The top terminal of a 30 kV test set needs a cover that keeps its surroundings free of corona, since the set measures very small discharges. Datum: the drum's vertical axis and the lid's top face.

A solid aluminium hub, 68 mm across, stands on the axis. It ends 100 mm above the lid in a spigot of 36 mm diameter, with an M12 thread for the high-voltage lead. The cover joins the spigot and finishes flush with its top; the shoulder below the spigot will be cut to suit your thickness. The cover must not rest on the lid.

Carrying handles run past on two sides, their nearest faces 129 mm from the axis, and fingers need 25 mm of that. Someone may lean on the cover with 200 N sideways. Dry indoor air. 100 a year.

Corona starts at sharp edges, so the cover is a smooth drum with no exposed rim. I spin it from 1.9 mm aluminium 5052-H32: at 100 a year a spinning mandrel is affordable and a press tool isn't.

The drum is 200 mm across, which leaves 29 mm to the handles. It is 98 mm high and hangs from the hub about 2 mm clear of the lid. The crown turns into the side on a 16 mm radius. The foot rolls under on a 10 mm radius through 80°, so the cut edge points inward, out of the strong field. That makes the mouth narrower than the body, and the mandrel has to be split to come out.

The crown has a 36.2 mm hole for the spigot. The two are TIG-welded there, then polished flush, because a raised seam would be an edge again.

The model, in CadQuery:

```python
"""Electrode, drawn upside down: crown at z = 0, foot toward +z. In place it is turned over, its crown 100 mm above the lid."""

import math

import cadquery as cq

FIT = 0.2
ELECTRODE_D = 200
ELECTRODE_H = 98
ELECTRODE_TOP_R, ELECTRODE_FOOT_R = 16, 10
CAP_T, CAP_TUCK = 1.9, 80  # the foot is rolled under by this angle
HUB_SPIGOT = 36


def cap_line(inset):
    """The electrode's section from the middle of its crown to its rim, this far under the skin."""
    r, top, foot = ELECTRODE_D / 2, ELECTRODE_TOP_R, ELECTRODE_FOOT_R

    def shoulder(angle):
        a = math.radians(angle)
        return r - top + (top - inset) * math.cos(a), top + (top - inset) * math.sin(a)

    def tuck(angle):
        a = math.radians(angle)
        return r - foot + (foot - inset) * math.cos(a), ELECTRODE_H - foot + (foot - inset) * math.sin(a)

    return [
        (HUB_SPIGOT / 2 + FIT / 2, inset),
        shoulder(-90), shoulder(-45), shoulder(0),
        tuck(0), tuck(CAP_TUCK / 2), tuck(CAP_TUCK),
    ]


# A spun cap, its crown at z = 0; TIG-welded round the hub's spigot and polished flush
outside, inside = cap_line(0), cap_line(CAP_T)
result = (
    cq.Workplane("XZ")
    .moveTo(*outside[0])
    .lineTo(*outside[1])
    .threePointArc(outside[2], outside[3])
    .lineTo(*outside[4])
    .threePointArc(outside[5], outside[6])
    .lineTo(*inside[6])
    .threePointArc(inside[5], inside[4])
    .lineTo(*inside[3])
    .threePointArc(inside[2], inside[1])
    .lineTo(*inside[0])
    .close()
    .revolve(360, (0, 0, 0), (0, 1, 0))
)
```
